Soft edging for the front of a steel food pan that a robot carries among guests.

- Pan rim: 0.8 mm stainless sheet, flat on top, with its outer edge turned down to 3.5 mm below the top.
- The pan's wall begins 15 mm in from the rim's edge.
- The straight front edge is 530 mm long. A corner guard takes up the first 35 mm at each end.
- It must stay on when a guest leans on the edge or a sleeve catches it, and be replaceable by hand.
- It meets soup, hot water and detergent.
- A distance sensor looks out over it, so it should stand no more than 3 mm above the rim.
- One per robot, 200 a year.

A constant section along a straight edge is a job for extrusion, cut to length. EPDM rubber stands hot water and detergent, and gives when somebody bumps into it. Its weak spot is the fat in soup, which slowly swells and softens it, also inside the slot, where washing doesn't reach and the trim has to grip. So EPDM misses the need to meet soup, and the material must change to nitrile rubber (NBR) of the same hardness, which stands fat as well as hot water and detergent; the section stays. As long as an EPDM trim is fitted, splashes have to be washed off with detergent after each shift, and a trim that has swollen or sits loose has to be replaced. The length is 530 - 2 x 35 = 460 mm.

The section is a channel, 8 mm deep: 3 mm stands outside the rim as the cushion and 5 mm grips over and under it. It rises only 2 mm above the rim, and reaches 7 mm below its top.

Friction alone would let it creep off, so the lower jaw has a small barb that snaps up behind the turned-down edge. The slot is 0.2 mm tight on each face, which holds the trim without adhesive, so it can be pulled off and replaced by hand. The outer corners are bevelled, and the lower jaw thins toward the pan.

The model, in CadQuery:

```python
"""Front trim."""

import cadquery as cq

PAN_W = 530
PAN_T = 0.8
PAN_EDGE = 3.5
TRIM_W = 8
TRIM_OVER = 2
TRIM_UNDER = 7
TRIM_GRIP = 5
GUARD_L = 38
TRIM_BITE = 0.2
TRIM_SECTION = [(TRIM_GRIP - TRIM_W, -TRIM_UNDER + 1), (TRIM_GRIP - TRIM_W + 1, -TRIM_UNDER), (1, -TRIM_UNDER), (TRIM_GRIP, -5), (TRIM_GRIP, -PAN_EDGE),
                (2 * PAN_T, PAN_T - PAN_EDGE), (2 * PAN_T, TRIM_BITE - PAN_EDGE), (0, TRIM_BITE - PAN_EDGE),  # a barb behind the turned-down edge
                (0, -TRIM_BITE), (TRIM_GRIP, -TRIM_BITE), (TRIM_GRIP, TRIM_OVER - 0.8), (TRIM_GRIP - 1, TRIM_OVER), (TRIM_GRIP - TRIM_W + 1, TRIM_OVER), (TRIM_GRIP - TRIM_W, TRIM_OVER - 1)]  # from the rim's top edge
GUARD_IN = GUARD_L - TRIM_W + TRIM_GRIP
FRONT_TRIM_L = PAN_W - 2 * GUARD_IN
length = FRONT_TRIM_L

channel = cq.Workplane("XY").polyline(TRIM_SECTION).close().extrude(length / 2, both=True)

result = channel
```
